Dirt enters a pool robot's basket from below through a flat-topped chimney. A non-return flap on top must open with the flow and close when it stops, so that nothing falls back out. One per robot, 60,000 a year.

From the middle of the opening, y forward:
- The opening is 119 mm wide (x) and 31 mm long (y). The chimney's top is flat out to x ±67.5 and y ±23.5.
- Three pegs stand on it at x -40, 0 and 40, y -20. Each neck is 2.6 x 2 mm and 2 mm high, under an arrow head 4.6 mm wide. Beside each neck are two small holes, out to 2.3 mm from its middle, which must be covered.

14 cubic metres an hour pass. Out of the water, wet debris rests on the flap with about 1.3 N, and for some seconds up to 130 mm of water as well. Owners should be able to replace it by hand.

A flat piece of silicone sheet can be hinge, flap and seal at once. It stays supple in chlorine and springs back flat by itself, which matters because it weighs almost nothing in water. It needs only a cutting die.

The blank is 129 x 46 mm. It laps the opening by 5 mm at the front and sides, and at the rear it reaches back past the pegs. The flow, at about 1 m/s, bends it up along a line just ahead of them.

Three 2.8 mm holes are buttoned over the arrow heads. They sit snugly on the necks, so the sheet covers the small holes beside them. The sheet is 2 mm thick, the height of the necks.

Under the debris it sags about 2 mm across the 31 mm span, taking 3 MPa for the rubber. The water column is several times heavier for a moment; whether the front edge then stays on its seat has to be tested.

The part in OpenSCAD (millimetres):

```openscad
// Inlet flap. The middle of the opening lies at x = 0, y = -6.5, and the chimney's top at z = 0.

$fn = 96;

SLOT = [-62.5, 62.5, -25, 12];  // u0, u1, v0, v1
SLOT_R = 3;
INLET_PEGS = [-40, 0, 40];
INLET_PEG_HOLE_R = 1.4;
INLET_FLAP_T = 2;
FLAP_LAP = 2;     // past the slot on every side
FLAP_EXTRA = 5;   // further down, for the pegs
eps = 0.01;

module outline() {
    offset(r = SLOT_R + FLAP_LAP)
        offset(delta = -SLOT_R)
            translate([SLOT[0], SLOT[2] - FLAP_EXTRA])
                square([SLOT[1] - SLOT[0], SLOT[3] - SLOT[2] + FLAP_EXTRA]);
}

module inlet_pegs() {
    for (x = INLET_PEGS)
        translate([x, SLOT[2] - 1.5, 0])
            children();
}

difference() {
    linear_extrude(height = INLET_FLAP_T)
        outline();
    inlet_pegs()
        translate([0, 0, -eps])
            cylinder(r = INLET_PEG_HOLE_R, h = INLET_FLAP_T + 2 * eps);
}
```
